Inside a sealed underwater housing, two motor speed controllers lose about 25 W each, and their heat must reach the metal end cap with no more than 30 K of rise along the way. Measured from the cap's inner face on the tube's axis, the cap has M4 threads 38 mm each side within a ring of 88 mm bore, 18 mm deep. Ports for the leads open in the same face, the nearest edges 6.6 mm above and below the axis, and must stay free. The controllers have 66 x 50 mm bases with M3 holes on 58 x 40 mm, centred 62 mm from the cap, one above and one below the axis, each on screws that reach 5 mm past its base. An electronics tray hangs on the same part at 92 mm, on M3 screws 25 mm each side, and puts about 5 N on it; 40 housings are built a year.

A single bar on the axis can cool both controllers, one on each face, and carry the tray on its end. Its section is 66 x 12 mm in 6061-T6, which conducts about 167 W/m K. With 50 W spread over the bases, the far end is 50 x 0.062 / (167 x 0.000792) = 23 K above the cap end, inside the 30 K allowed.

The 12 mm thickness also lets both controllers share four threaded through holes: two screws enter 5 mm each and still miss one another by 2 mm.

At the cap the bar widens to a foot 86 mm wide and 10 mm thick, so that the M4 screws pass outside the controllers' width. Its corners clear the 88 mm ring by about 0.6 mm, and its faces, 6 mm from the axis, clear the ports by as much. The inside corners are relieved, so that no cutter radius stands under the screw heads; this takes nearly half of the heads' seat, on the inner side.

Both faces are milled flat, and the holes in foot and end are drilled in a jig. The joints get thermal paste. In the dry housing the metal needs no coating.

CAD program (OpenSCAD, mm):

```openscad
// Heat bridge. A speed controller lies on each face and the tray hangs on its end, at y = 0; its foot is screwed to the cap. All four joints have thermal paste.

$fn = 96;
eps = 0.01;

M3_PITCH = 0.5;
M4_CLEAR = 4.5;
RUNOUT = 3;  // pitches drilled past a blind thread
DOGBONE_R = 3.2;

// takes the drives' heat to the cap and the sea, at about 0.7 K/W
BRIDGE = [66, 92, 12];
BRIDGE_FOOT = [86, 10];
BRIDGE_SCREW_X = 38;

TRAY_SCREW_X = 25;
ESC_V = -30;
ESC_HOLES = [58, 40];
SIDES = [1, -1];
CAMERA_THREAD = 7;

width = BRIDGE[0];
length = BRIDGE[1];
thickness = BRIDGE[2];
foot = BRIDGE_FOOT[0];
sole = BRIDGE_FOOT[1];

// A hole down from z = 0
module bore(diameter, depth) {
    translate([0, 0, -depth])
        cylinder(d = diameter, h = depth + eps);
}

// A blind thread with its drilled run-out.
module tapped(size, pitch, depth) {
    bore(size, depth);
    bore(size - pitch, depth + RUNOUT * pitch);
}

// Router reliefs in the corners between the foot and the web
module dogbones() {
    reach = DOGBONE_R * sqrt(0.5) - 0.1;
    for (s = SIDES)
        translate([s * (width / 2 + reach), sole - length + reach])
            circle(DOGBONE_R);
}

module profile() {
    difference() {
        polygon([
            [foot / 2, -length],
            [foot / 2, sole - length],
            [width / 2, sole - length],
            [width / 2, 0],
            [-width / 2, 0],
            [-width / 2, sole - length],
            [-foot / 2, sole - length],
            [-foot / 2, -length]
        ]);
        dogbones();
    }
}

module bridge() {
    difference() {
        linear_extrude(thickness, center = true)
            profile();

        // Speed controller bolts
        for (x = SIDES, y = SIDES)
            translate([x * ESC_HOLES[0] / 2, ESC_V + y * ESC_HOLES[1] / 2, 0])
                cylinder(d = 3, h = thickness + 2 * eps, center = true);

        for (s = SIDES) {
            // Foot screws, into the cap
            translate([s * BRIDGE_SCREW_X, sole - length, 0])
                rotate([-90, 0, 0])
                    bore(M4_CLEAR, sole + eps);

            // Tray screws, in the end
            translate([s * TRAY_SCREW_X, 0, 0])
                rotate([-90, 0, 0])
                    tapped(3, M3_PITCH, CAMERA_THREAD);
        }
    }
}

bridge();
```
